- Carries a floor robot's brush roller, hoods it and leads its air upward. It floats 5.7 degrees.
- Datum: middle of the roller's axis; x along it, y rearward, z up.
- Roller: blades 38 mm across, x ±79; end flanges 25 mm across, out to x ±84. Its idle end sits in a 12 mm square block, x -84.6 to -87.4.
- Gearbox: face at x 87.5; screws 2.2 mm at (y, z) 11.5, 19.8; 29, 3; 40, 3. It carries the other pivot.
- Pivot slot for a 5 mm pin: y 50, z 4, x -92 to -97.3.
- Air sleeve: soft rubber, 80.6 x 13.6 mm, centred at y 13.5, lower end z 21.
- Roof above: z 29, or z 11 behind y 25.5.
- Roller cover: meets at z -4.5; hooks at x -56, 0, 56, y -24; bolts 6 x 2 mm at both ends, y 33.6, z -7.3 to -5.3.
- Rest: floor panel ahead of y -28, top at z -4.5.
- Roller torque up to 0.22 N m; dust, hair.
- 300,000 a year.

The roller must rise over rugs without opening the air path, so roller, hood and gearbox swing as one unit on this piece.

- ABS, injection moulded, with walls of mostly 2 mm. A slide at each end cores the bolt keepers and screw holes.
- The hood's inner radius is 20.5 mm, 1.5 mm more than the roller's. Its top is at z 22.5. With the pivot 50 mm behind, 5.7 degrees lift it by 5 mm, still 1.5 mm under the roof.
- The outlet rises to z 24 and laps the sleeve by 3 mm at rest. Its mouth is flared to lead the sleeve in.
- Both end walls have open notches, 12.3 mm wide, so the roller tilts out downward once the cover is off. The idle block's square keeps it from turning.
- One 5 mm pivot pin is moulded on at the idle end.
- Two tongues at the front rest on the floor panel and set the lowest position.
- Three slots take the cover's hooks.
- The boss for the upper gearbox screw reaches down inside the hood to 17 mm from the axis, where the blades sweep 19 mm. Begun at x 78.9, like the two lower bosses, it would rub on the ends of the blades, at x 79, by 0.1 mm. So it is 1.5 mm shorter and begins at x 80.4, which clears them by 1.4 mm and leaves 1 mm of plastic behind the screw hole.

The model, in build123d:

```python
"""Roller deck, drawn in the robot's axes: the middle of the roller's axis lies at (-5, -32, 19)."""

import math
from build123d import *

WALL = 2
DRAFT = 0.6
SMALL_PILOT = 1.7
R = 175
TOP = 79
COAMING = (102.5, 147, -74.5, 43.5)  # the pivot pin ends 0.5 mm short of the first value
ROLLER_X, ROLLER_Y, ROLLER_Z, ROLLER_D = -5, -32, 19, 38
ROLLER_WELL = (-97, 97, -60, 14)
DECK_HALF, DECK_SEAM, DECK_ROOF = 87, 14.5, 26
DECK_PIVOT = (18, 23)
DECK_PIN_D = 5
OUTLET, OUTLET_TOP = (-45, 35, -25, -12), 43
RAMP_FRONT = -57
WIRE_X = 28
LATCH_Y = 1.6
COVER_HOOKS = (-56, 0, 56)
ROLLER_CASE_X = 82.5
ROLLER_CASE_SCREWS = [(-20.5, 38.8), (-3, 22), (8, 22)]
ADD, CUT = Mode.ADD, Mode.SUBTRACT
sin = lambda degrees: math.sin(math.radians(degrees))
cos = lambda degrees: math.cos(math.radians(degrees))
tan = lambda degrees: math.tan(math.radians(degrees))


def polar(radius, degrees, centre=(0, 0)):
    return centre[0] + radius * cos(degrees), centre[1] + radius * sin(degrees)


ROLLER_AT = (ROLLER_Y, ROLLER_Z)


class Via(tuple):
    """A point that the outline passes on an arc."""


def poly(*points):
    """A face through (x, y), rounded corners (x, y, radius) and Via points."""
    marks = []
    for k, point in enumerate(points):
        here = Vector(point[0], point[1])
        if len(point) == 3 and point[2]:
            a, b = ((Vector(p[0], p[1]) - here).normalized() for p in (points[k - 1], points[(k + 1) % len(points)]))
            half = a.get_angle(b) / 2
            marks += [(here + a * (point[2] / tan(half)), False), (here + (a + b).normalized() * (point[2] / sin(half) - point[2]), True), (here + b * (point[2] / tan(half)), False)]
        else:
            marks.append((here, isinstance(point, Via)))
    edges = []
    for k, (start, on_arc) in enumerate(marks):
        (middle, curved), (end, _) = marks[(k + 1) % len(marks)], marks[(k + 2) % len(marks)]
        if not on_arc and (middle - start).length > 1e-6:
            edges.append(Edge.make_three_point_arc(start, middle, end) if curved else Edge.make_line(start, middle))
    return Face(Wire(edges))


def rect(x0, x1, y0, y1, radius=0):
    return poly((x0, y0, radius), (x1, y0, radius), (x1, y1, radius), (x0, y1, radius))


def oblong(at, length, width, radius=0):
    return rect(at[0] - length / 2, at[0] + length / 2, at[1] - width / 2, at[1] + width / 2, radius)


def grown(box, by):
    return box[0] - by, box[1] + by, box[2] - by, box[3] + by


def disc(at, d):
    return Face(Wire.make_circle(d / 2, Plane((at[0], at[1], 0), x_dir=(3, 4, 0), z_dir=(0, 0, 1))))


def listed(shapes):
    return list(shapes) if isinstance(shapes, (list, tuple)) else [shapes]


def drafted(outline, z0, z1, draft=DRAFT):
    """A prism that has the outline at z0 and narrows toward z1."""
    solid = Solid.extrude(Pos(0, 0, z0) * outline, (0, 0, z1 - z0))
    if not draft:
        return solid
    sides = [f for f in solid.faces() if abs(f.normal_at().Z) < 0.01]
    return solid.draft(sides, Plane((0, 0, z0), z_dir=(0, 0, z1 - z0)), draft)


def across(outline, x0, x1, draft=0):
    """A prism along x, its outline drawn in y and z."""
    return Plane.YZ * drafted(outline, x0, x1, draft)


def pad(outlines, z0, z1, draft=DRAFT, mode=ADD):
    add(prisms(outlines, z0, z1, draft), mode=mode)


def pocket(outlines, mouth, floor, draft=DRAFT):
    pad(outlines, mouth, floor, draft, CUT)


def cutout(outlines, z0, z1):
    pad(outlines, z0, z1, 0, CUT)


def prisms(outlines, z0, z1, draft=0):
    return [drafted(outline, z0, z1, draft) for outline in listed(outlines)]


def lofted(*sections):
    """A solid ruled between outlines, each given with its height."""
    return Solid.make_loft([(Pos(0, 0, z) * outline).outer_wire() for outline, z in sections], ruled=True)


BLOCK = 12  # the square that holds the roller's idle end
HOOD_R, PARTITION_Y, DECK_REAR, BOLT_Z = ROLLER_D / 2 + 1.5, OUTLET[3], 13, 11.7


def deck_section(wall):
    r = HOOD_R + wall
    return poly((ROLLER_Y - r - 0.1, DECK_SEAM - WALL + wall), polar(r, 178.5, ROLLER_AT), Via(polar(r, 100, ROLLER_AT)), polar(r, 24, ROLLER_AT), (PARTITION_Y + wall + 0.3, DECK_SEAM - WALL + wall))


x0, x1, front = ROLLER_X - DECK_HALF, ROLLER_X + DECK_HALF, ROLLER_Y - HOOD_R - WALL
ends = lambda wall: drafted(rect(x0 + wall, x1 - wall, -R, R), DECK_SEAM - wall, TOP)
with BuildPart() as deck:
    add([across(deck_section(WALL), -R, R) & ends(0), drafted(rect(x0, x1, PARTITION_Y, DECK_REAR), DECK_SEAM, DECK_ROOF),
         drafted(rect(*grown(OUTLET, WALL), 5), ROLLER_Z + 4, OUTLET_TOP)])
    pad(rect(x0, x1, ROLLER_WELL[2] + 0.5, front + 1), DECK_SEAM, DECK_SEAM + WALL, 0)
    pad([oblong((ROLLER_X + x, ROLLER_WELL[2] - 1), 12, 6, 1.5) for x in (-WIRE_X, WIRE_X)], DECK_SEAM, DECK_SEAM + WALL, 0)  # rest on the floor panel
    pad(rect(x0, x0 + 3.4, DECK_REAR - 1, DECK_PIVOT[0] + 3.5), DECK_PIVOT[1] - 3.5, DECK_ROOF + 0.5)
    add(across(disc(DECK_PIVOT, DECK_PIN_D), -COAMING[0] + 0.5, x0 + 1))
    add([across(deck_section(0), -R, R) & ends(WALL), drafted(rect(x0 + WALL, x1 - WALL, PARTITION_Y + WALL + 0.4, DECK_REAR - WALL), DECK_SEAM, DECK_ROOF - WALL),
         drafted(rect(*grown(OUTLET, 0.45), 3.4), DECK_SEAM - 1, OUTLET_TOP + 1)], mode=CUT)
    add(lofted((rect(*grown(OUTLET, 0.1), 3.05), OUTLET_TOP - 1.1), (rect(*grown(OUTLET, 1.1), 4.05), OUTLET_TOP)), mode=CUT)  # leads the air sleeve in
    for way in (1, -1):  # keepers of the latch bolts
        x = ROLLER_X + way * (DECK_HALF - WALL / 2)
        pad(oblong((x, LATCH_Y), WALL - 0.1, 12), DECK_SEAM + 1, BOLT_Z - WALL)
        cutout(oblong((x, LATCH_Y), WALL + 2, 6.6), BOLT_Z - 0.1, BOLT_Z + 2.4)
    (top_y, top_z), *tail = ROLLER_CASE_SCREWS
    pad(rect(x1 - 6.5, x1 - 0.4, top_y - 2.3, top_y + 2.3), top_z + 2.3, top_z - 5.5, -DRAFT)  # stops short of the roller's blades
    pad([rect(x1 - 8, x1 - 1, y - 2.3, y + 2.3) for y, _ in tail], tail[0][1] - 2.3, DECK_ROOF - 1, -DRAFT)
    add([across(disc(at, 4.4), x1 - 1.5, ROLLER_CASE_X) for at in ROLLER_CASE_SCREWS])
    add([across(disc(at, SMALL_PILOT), x1 - 5.5, ROLLER_CASE_X) for at in ROLLER_CASE_SCREWS], mode=CUT)
    pocket([oblong((x, ROLLER_Y), 6, BLOCK + 0.3) for x in (x0, x1)], DECK_SEAM - 1, ROLLER_Z + BLOCK / 2 + 0.05)
    cutout([oblong((ROLLER_X + x, RAMP_FRONT + 0.95), 6, 2.9) for x in COVER_HOOKS], DECK_SEAM, DECK_SEAM + WALL)

result = deck.part
```
